A small worm drive swings the thumb of a robotic hand. Something has to close the worm's bearings in at the motor end, set their end play and steady the worm's rear journal.

Along the worm's axis, from the rear thrust bearing's outer face at 0:
- The bearing is 9 mm across, and its fixed washer must be backed.
- The worm's journal, 4 mm, ground, reaches to 3.0 mm and turns at up to 350 rpm.
- The aluminium housing has an M10 × 0.5 thread, entered through a 10.02 mm bore from the motor's side.
- The motor, 10 mm across with a boss 4 mm wide and 0.5 mm high, follows no more than 5 mm behind the bearing.
- Thrust 104 N in use, 300 N when the thumb is knocked.
- End play is set once, at assembly, by hand.
- 150 a year.

Adjusting, closing and guiding can all be done by one threaded ring that is also the bush. I turn it from phosphor bronze, which runs well on the ground steel journal.

It is 4 mm long with an M10 × 0.5 thread all along. The fitter screws it in until the end play is gone; the fine pitch moves it only 0.5 mm a turn. Thread locker then holds it, and the motor behind blocks its way out.

The bore is 4.03 mm, 0.03 over the journal, which fills 3 mm of it. The front face is flat and backs the bearing's washer.

A knock puts 300 N on about 3.3 mm of full thread, roughly 6 MPa in shear.

Two blind holes, 1.5 mm across at 3.6 mm from the axis, take a pin spanner. They are 2 mm deep, so the face toward the bearing stays whole. Both ends are chamfered to start the thread.

CAD program (OpenSCAD, mm):

```openscad
// Worm gland.

$fn = 96;

run = 0.03;
// holes for the pin spanner: distance from the axis, diameter, depth
key_at = 3.6;
key_d = 1.5;
key_depth = 2;
worm_journal_d = 4;
gland_m = 10;
gland_l = 4;
chamfer = 0.35;
eps = 0.01;

r = gland_m / 2;
bore = (worm_journal_d + run) / 2;

// A hole down from the origin; it ends in the drill's cone.
module hole(d, depth) {
    rotate_extrude()
        polygon([
            [0, -depth - 0.3 * d],
            [d / 2, -depth],
            [d / 2, eps],
            [0, eps]
        ]);
}

difference() {
    // A half section (radius, z), turned about z.
    rotate_extrude()
        polygon([
            [bore, 0],
            [r - chamfer, 0],
            [r, chamfer],
            [r, gland_l - chamfer],
            [r - chamfer, gland_l],
            [bore, gland_l]
        ]);

    for (x = [-key_at, key_at])
        translate([x, 0, gland_l])
            hole(key_d, key_depth);
}
```
